- The first driven gear in the tilt drive of a robot wrist.
- Mates with a 19-tooth spur pinion, module 1, pressure angle 20°, 9 mm wide, at 24 mm centres.
- Sits at the end of a 10.02 mm shaft with a 3 mm key that stands 1.2 mm proud.
- Next to it on the shaft is a ball bearing of 12 × 24 × 6 mm. Only the inner ring may be touched.
- Turns in a greased pocket, 32 mm across and 19 mm deep.
- Load: 1.9 N m at the pinion lasting, 3.6 N m at peak, in both directions.
- Speed: up to 3,720 rpm.
- The maker can't grind tooth flanks.
- One to a machine, 120 a year.

Centres of 24 mm at module 1 make 48 teeth in all, so the wheel has 29. Its tips are 31 mm across and clear the pocket by 0.5 mm.

At peak the teeth carry 3.6 / 0.0095 = 380 N. Over the full 9 mm width that is about 380 / (9 × 0.36) = 117 MPa at the root, before allowance for shock. Case-hardened 16MnCr5 has ample strength for that, and a hard skin for the flanks, which stay as hobbed because they can't be ground here. Only the bore is ground after hardening.

A hub 16 mm across and 1 mm long bears on the bearing's inner ring and keeps the teeth off the outer one. The 10 mm bore presses onto the shaft with 0.02 mm of interference. A keyway 3 mm wide and 1.4 mm deep runs right through, so it can be broached, and leaves over 6 mm of metal under the teeth.

The model, in build123d:

```python
"""J5 gear wheel."""

import math
from collections import namedtuple
from build123d import *

TOP = Plane.XY


def polar(radius, angle, about=(0, 0)):
    return about[0] + radius * math.cos(math.radians(angle)), about[1] + radius * math.sin(math.radians(angle))


def both(half, middle=0):
    return middle - half, middle + half


LEAD = 0.5
KEYS = {10: (3, 1.4), 20: (6, 2.8), 22: (6, 2.8)}  # DIN 6885, by shaft: width, depth in the hub
Motor = namedtuple("Motor", "side length cap flange pilot spigot circle screw shaft shoulder reach key_end end_screw end_depth")
SMALL = Motor(60, 135, 28, 8, 50, 3, 70, 5, 10, 6, 25, 20, 4, 12)
SPUR_WIDTH = 9
SPUR_HUB = 1
J5_WHEEL = 29


def corners(profile):
    """The corners (radius, z) of a turned profile that is given as (diameter, z) or (diameter, z, chamfer)."""
    points, out = [Vector(p[0] / 2, p[1]) for p in profile], []
    for k, (given, point) in enumerate(zip(profile, points)):
        near = (points[k - 1], points[(k + 1) % len(points)])
        out += [point + (other - point).normalized() * given[2] for other in near] if len(given) > 2 else [point]
    return [(round(p.X, 4), round(p.Y, 4)) for p in out]


def shape(points, plane=TOP, radius=0):
    """A sketch through the points, its corners rounded."""
    with BuildSketch(plane) as sketch:
        area = sum(a[0] * b[1] - a[1] * b[0] for a, b in zip(points, [*points[1:], points[0]]))
        Polygon(*(points if area > 0 else points[::-1]), align=None)
        if radius:
            fillet(sketch.vertices(), radius)
    return sketch.sketch


def oblong(us, vs, plane=TOP, radius=0):
    return shape([(us[0], vs[0]), (us[1], vs[0]), (us[1], vs[1]), (us[0], vs[1])], plane, radius)


def half_section(profile, radius=0):
    """The sketch that a turned profile is revolved from; radius rounds the corners that lie off the axis."""
    with BuildSketch(Plane.XZ) as sketch:
        add(shape(corners(profile)))
        if radius:
            fillet([v for v in sketch.vertices() if v.X > 0], radius)
    return sketch.sketch


def tooth_half_angle(module, teeth, radius, backlash):
    """Half of a 20 degree involute tooth at that radius, in degrees."""
    involute = lambda a: math.tan(a) - a
    pitch, pressure = module * teeth / 2, math.radians(20)
    return math.degrees((math.pi * module / 2 - backlash) / (2 * pitch) + involute(pressure) - involute(math.acos(min(pitch * math.cos(pressure) / radius, 1))))


def backlash(module):
    return 0.05 * module


def tooth_gaps(module, teeth, plane=TOP):
    """The gaps of a spur gear that has a tooth on +x."""
    root, tip = module * (teeth / 2 - 1.25), module * (teeth / 2 + 1.2)
    radii = [root + (tip - root) * k / 5 for k in range(6)]
    flank = [polar(r, 180 / teeth - tooth_half_angle(module, teeth, r, backlash(module))) for r in radii]
    with BuildSketch() as gap:
        with BuildLine():
            upper, lower = Spline(*flank), Spline(*[(x, -y) for x, y in flank])
            Line(upper @ 0, lower @ 0)
            Line(upper @ 1, lower @ 1)
        make_face()
    return [plane.location * Rot(0, 0, (k + 0.5) * 360 / teeth) * gap.face() for k in range(teeth)]


def hobbed(module, teeth, start, end):
    extrude(tooth_gaps(module, teeth, TOP.offset(start)), amount=end - start, dir=(0, 0, 1), mode=Mode.SUBTRACT)


def keyway(bore, start, end):
    width, depth = KEYS[bore]
    extrude(oblong((0, bore / 2 + depth), both(width / 2), TOP.offset(start)), amount=end - start, mode=Mode.SUBTRACT)


Gear = namedtuple("Gear", "module teeth bore hub hub_length width")
J5_GEAR = Gear(1, J5_WHEEL, SMALL.shaft, 16, SPUR_HUB, SPUR_WIDTH)


def gear_blank(gear):
    tip, top = gear.module * (gear.teeth + 2), gear.hub_length + gear.width
    return [(gear.bore, 0, 0.3), (gear.hub, 0), (gear.hub, gear.hub_length), (tip, gear.hub_length, LEAD), (tip, top, LEAD), (gear.bore, top, 0.3)]


gear = J5_GEAR

with BuildPart() as part:
    revolve(half_section(gear_blank(gear)), Axis.Z)
    hobbed(gear.module, gear.teeth, gear.hub_length, gear.hub_length + gear.width)
    keyway(gear.bore, 0, gear.hub_length + gear.width)

result = part.part
```
